Needed: a spring that throws open the lid of a small test socket and holds it there. Datum: the hinge pin's axis; mm.
- Pin 1.2 across. There is room between lid knuckles 4.4 apart, within a radius of 1.4 round the axis.
- Base side: a well, whose rear wall leans at 80° to the board and passes 0.95 from the axis. The well's floor is 3.2 below the axis.
- Lid side: a flat channel, 2.6 from the axis, faces the pin.
- The lid swings 105° between shut and open. Its weight needs up to 0.1 N mm.
- Shutting the lid must not bind the spring on the pin.
- Oven air, -30 to 150 °C; 8,000 cycles; 5,000 springs a year.

The lid is light, so the spring can be soft, and long travel matters more than torque. It has 9.9 turns of 0.25 stainless spring wire at a mean diameter of 1.65. The rate is 190,000 × 0.25⁴ / (64 × 1.65 × 9.9) = 0.71 N mm per radian. With 20° of preload it gives 0.25 N mm open and about 1.5 N mm shut, where the wire sees about 1,000 MPa. Life at oven heat is to be tested.

The legs are placed so that shutting winds the coil tighter. Its bore shrinks from 1.4 to 1.35 and stays clear of the pin. The coil is 3.3 long, which fits between the knuckles.

The base leg is a straight 2.7 and stops short of the well's floor. The lid leg is 3.5 long and meets the lid at 30°. It ends in a 2.5 toe, bent parallel to the pin, which lies flat in the channel where a cut end would dig in.

The model, in CadQuery:

```python
"""Hinge spring, drawn as it sits with the lid open; Z is the pin's axis, and the base leg points to -Y.

The free spring is wound with 20° less turn between its legs (9.85 turns), which gives the preload.
"""

from math import cos, radians, sin
import cadquery as cq

OPEN = 105  # swing of the lid
LID_IN = 2.4
CHANNEL_DEPTH = 0.2
HINGE_WIRE, COIL_R, COIL_PITCH = 0.25, 0.825, 0.31
LEG_ANGLE, TOE_L, TOE_R = 30, 2.5, 0.6  # the long leg meets the lid at this angle
LID_LEG = (LID_IN + CHANNEL_DEPTH - HINGE_WIRE / 2 - COIL_R * cos(radians(LEG_ANGLE))) / sin(radians(LEG_ANGLE))
BASE_LEG = 2.7
WELL_ANGLE = 80
HINGE_TURNS = 10.5 - (OPEN + LEG_ANGLE + WELL_ANGLE) / 360


def polar(length, angle):
    return cq.Vector(length * cos(radians(angle)), length * sin(radians(angle)), 0)


def torsion_spring(wire, radius, pitch, turns, first_leg, last_leg, toe):
    coil = cq.Wire.makeHelix(pitch, turns * pitch, radius).Edges()[0]
    coil_end = coil.endPoint()
    along = polar(1, 360 * turns + 90)
    down = cq.Vector(0, 0, -1)
    knee = coil_end + along * last_leg
    bend_start = knee - along * TOE_R
    bend_end = knee + down * TOE_R

    path = cq.Wire.assembleEdges(
        [
            cq.Edge.makeLine(cq.Vector(radius, -first_leg, 0), cq.Vector(radius, 0, 0)),
            coil,
            cq.Edge.makeLine(coil_end, bend_start),
            cq.Edge.makeTangentArc(bend_start, along, bend_end),
            cq.Edge.makeLine(bend_end, knee + down * toe),
        ]
    )
    return (
        cq.Workplane("ZX", origin=(radius, -first_leg, 0))
        .circle(wire / 2)
        .sweep(path, transition="transformed")
    )


result = torsion_spring(HINGE_WIRE, COIL_R, COIL_PITCH, HINGE_TURNS, BASE_LEG, LID_LEG, TOE_L)
```
